Pipette tips stand in an open rack on a lab bench, and dust must be kept off them. This part closes the rack from above.

Heights are from the rack's shoulder, on which the part stands:
- The rack's neck is 97 mm square at the shoulder, 6.5 mm high, and narrows upward by 1° a side. The shoulder reaches out to 99.5 mm square.
- The tips' mouths are at 19.9 mm, and the outermost flanges reach 44.2 mm from the centre.
- If the box is turned over in its wrap, tips may slide by 5 mm at most. Closed and upright, nothing touches them.
- Headroom in the drawer: 34 mm.
- One gloved hand takes it off; the rack with its tips weighs only 0.9 N and must stay on the bench.
- The tips can be seen through it.
- It survives steam at 121 °C, which must get in, and wiping with ethanol.

Yearly need: 500,000.

The rack weighs 0.9 N, so a latch could easily lift it. I use none: the part is a plain cap that rests by its own weight, about 0.19 N.

Unpigmented PP stands the steam and lets the tips show through, if milkily. In thermoforming, a sheet would stretch to about twice its area here and thin to match, then need trimming. Injection moulding gives an even 1.1 mm wall and a finished rim.

The inside is 97.5 mm square at the rim, 0.25 mm clear of the neck on each side. The walls lean 1 degree like the neck, so the play grows as soon as the cap rises, and it also leaves the mould without undercuts. The loose rim keeps dust out but lets steam in.

The height is 25 mm. The roof's underside is then 23.9 mm up, 4 mm above the mouths, which is as far as a tip can slide. The gate is in the middle of the roof.

CAD program (CadQuery, mm):

```python
"""Cover."""

import cadquery as cq

DRAFT = 1
CORNER_R = 1
EDGE_R = 0.4
INSIDE_R = 0.5
NECK_W = 97
COVER_H, COVER_T, COVER_R = 25, 1.1, 1.2
COVER_PLAY = 0.25  # a side, round the neck
COVER_W = NECK_W + 2 * (COVER_PLAY + COVER_T)


def tier(width, foot, top, radius, top_r=0, angle=DRAFT):
    """A square block with round corners that narrows upward by its draft angle."""
    block = (
        cq.Workplane("XY", origin=(0, 0, foot))
        .rect(width, width)
        .extrude(top - foot, taper=angle)
        .edges(">>Z[1]")
        .fillet(radius)
    )
    if top_r:
        block = block.faces(">Z").edges().fillet(top_r)
    return block


cover = tier(COVER_W, 0, COVER_H, COVER_R, CORNER_R).cut(
    tier(COVER_W - 2 * COVER_T, 0, COVER_H - COVER_T, INSIDE_R, EDGE_R)
)

result = cover
```
